This piece keeps the outer ring of a 25 × 37 × 7 mm ball bearing in its cup under the turning turret of a desktop robot arm, so that the arm cannot tip out with about 1 N m on it, or 2.5 N m when it is blocked. It bears on the ring's lower face, which runs from 29.3 to 37 mm across, and is pulled up by four M3 screws with nuts, 21.5 mm from the axis at 45° to the arm's centreline; the cup's face is 5 mm above the bearing's lower face, so nothing backs the piece at the screws. A fixed washer 28.5 mm across lies inside it at the same level and must not be touched. Yearly need: 1,000, for dry rooms.

A flat ring with four ears reaches from the bearing to the screws, and a laser cuts it whole from 2 mm 5052-H32 sheet.

The bore is 33 mm. It laps the bearing's outer ring by 2 mm all round and leaves 2.25 mm to the fixed washer. The band is 41 mm outside, and each ear is a 3.8 mm radius round a 3.2 mm hole, blended into the band with 1.5 mm fillets.

The ears hang free, with the screws 3 mm outside the bearing's edge, so tightening bends them. The nuts are therefore held to 0.2 N m, which gives about 0.2 / (0.2 × 0.003) = 330 N each. Tipping asks only some tens of newtons, so the light torque is enough.

CAD program (CadQuery, mm):

```python
"""Bearing ring."""

from math import cos, hypot, radians, sin
import cadquery as cq

T = 2
SPARE_D = 3.2  # close holes for M3 screws
RING_OD, RING_ID, RING_SCREW_R = 41, 33, 21.5
RING_HOLES = [(RING_SCREW_R * cos(radians(a)), RING_SCREW_R * sin(radians(a))) for a in (45, 135, 225, 315)]


def make_bearing_ring():
    lugs = cq.Workplane("XY").pushPoints(RING_HOLES).circle(3.8).extrude(T)
    ring = cq.Workplane("XY").circle(RING_OD / 2).extrude(T).union(lugs)
    ring = (
        ring.edges("|Z")
        .filter(lambda e: abs(hypot(e.Center().x, e.Center().y) - RING_OD / 2) < 0.01 and abs(e.Center().y) > 1)
        .fillet(1.5)
    )
    return (
        ring.faces(">Z")
        .workplane(origin=(0, 0, 0))
        .hole(RING_ID)
        .pushPoints(RING_HOLES)
        .hole(SPARE_D)
    )


result = make_bearing_ring()
```
